This shaft carries the tool axis's drive into the robot's hand, and another shaft, 10 mm thick, turns freely through its middle. Measure from the point where the bevel gears' axes cross. A bevel gear, bore 17, sits from 15.6 to 30.5 mm, with a 0.5 mm shim behind it. Ball bearings 17 x 30 x 7 sit at 31 to 38 and 61 to 68 mm. An oil seal for a 20 mm shaft runs at 39 to 43 mm. A belt pulley starts at 68 mm, with 9.5 mm of 17 mm bore. Gear and pulley take 3 x 3 x 8 keys, and are pushed on by hand and bonded with retaining compound, which also holds the pulley endwise. At the gear end, from 9 to 12 mm, a small seal 14 mm outside closes the gap round the inner shaft. Torque peaks at 1.5 N m and speed at 5,100 rpm. Oil on the gear side, dry at the pulley. 800 a year.

The order of the neighbours gives the steps. From the gear end the shaft is 17 mm for gear and bearing, 20 mm under the oil seal, 21 mm as a collar, then 17 mm again for the outer bearing and the pulley. Each bearing meets a shoulder. It runs from 9 to 76.8 mm, so it ends 0.7 mm inside the pulley's bore.

A 12 mm bore gives the inner shaft 1 mm all round, and it opens to 14 mm for 3 mm at the gear end to hold the small seal. The thin place in the torque's path is under the keys: with seats 1.6 mm deep, 0.9 mm is left. Even a tube that thin all round would see only about 7 MPa at 1.5 N m. The lip between the pulley's key seat and the shaft's end is thinner, 0.6 mm, but carries no torque.

I use 42CrMo4 because the seal's land, running at about 5 m/s, must be hardened. Both ends are turned, both key seats milled in one set-up, and the fits ground last.

The model, in CadQuery:

```python
"""Hollow shaft."""

import cadquery as cq

LEAD_IN = 0.5
SEAT = 0.01
PUSH = 0.024
KEY, KEY_LENGTH, KEY_SEAT = 3, 8, 1.6  # DIN 6885 A 3 x 3 x 8, on the thin tubes too
TOE = 15.6
HEEL = 31
TUBE_END, TOE_SEAL, SEAL_Z = 9, (14, 3), 39
CARTRIDGE_END = 68


def stepped(start, *steps, hole=False, edge=LEAD_IN):
    """The (radius, z) line of a shaft or bore from steps (diameter, z at its end), with its standing edges chamfered."""
    line, way = [], -1 if hole else 1
    for k, (d, end) in enumerate(steps):
        first, last = (min(edge, max(0, way * (d - steps[n][0]) / 4)) if 0 <= n < len(steps) else edge for n in (k - 1, k + 1))
        line += [(d / 2 - way * first, start), (d / 2, start + first), (d / 2, end - last), (d / 2 - way * last, end)]
        start = end
    return list(dict.fromkeys(line))


PULLEY_SEAT = 9
SHAFT_END = CARTRIDGE_END + PULLEY_SEAT - 0.2

# Gear seat, bearing seat, the seal's land, a collar, bearing seat and pulley seat
outside = stepped(
    TUBE_END,
    (17 - PUSH, HEEL),
    (17 + SEAT, HEEL + 7),
    (20 - PUSH, SEAL_Z + 7),
    (21, CARTRIDGE_END - 7),
    (17 + SEAT, CARTRIDGE_END),
    (17 - PUSH, SHAFT_END),
)
inside = stepped(TUBE_END, (TOE_SEAL[0], TUBE_END + TOE_SEAL[1]), (12, SHAFT_END), hole=True, edge=0.3)

shaft = cq.Workplane("XZ").polyline(outside + inside[::-1]).close().revolve(360, (0, 0), (0, 1))

# Each key lies on the floor of its seat, along the shaft
key_seats = (
    cq.Workplane("YZ")
    .workplane(offset=(17 - PUSH) / 2 - KEY_SEAT)
    .pushPoints([(0, TOE + 5), (0, CARTRIDGE_END + 4.2)])
    .slot2D(KEY_LENGTH, KEY, 90)
    .extrude(KEY)
)

result = shaft.cut(key_seats)
```
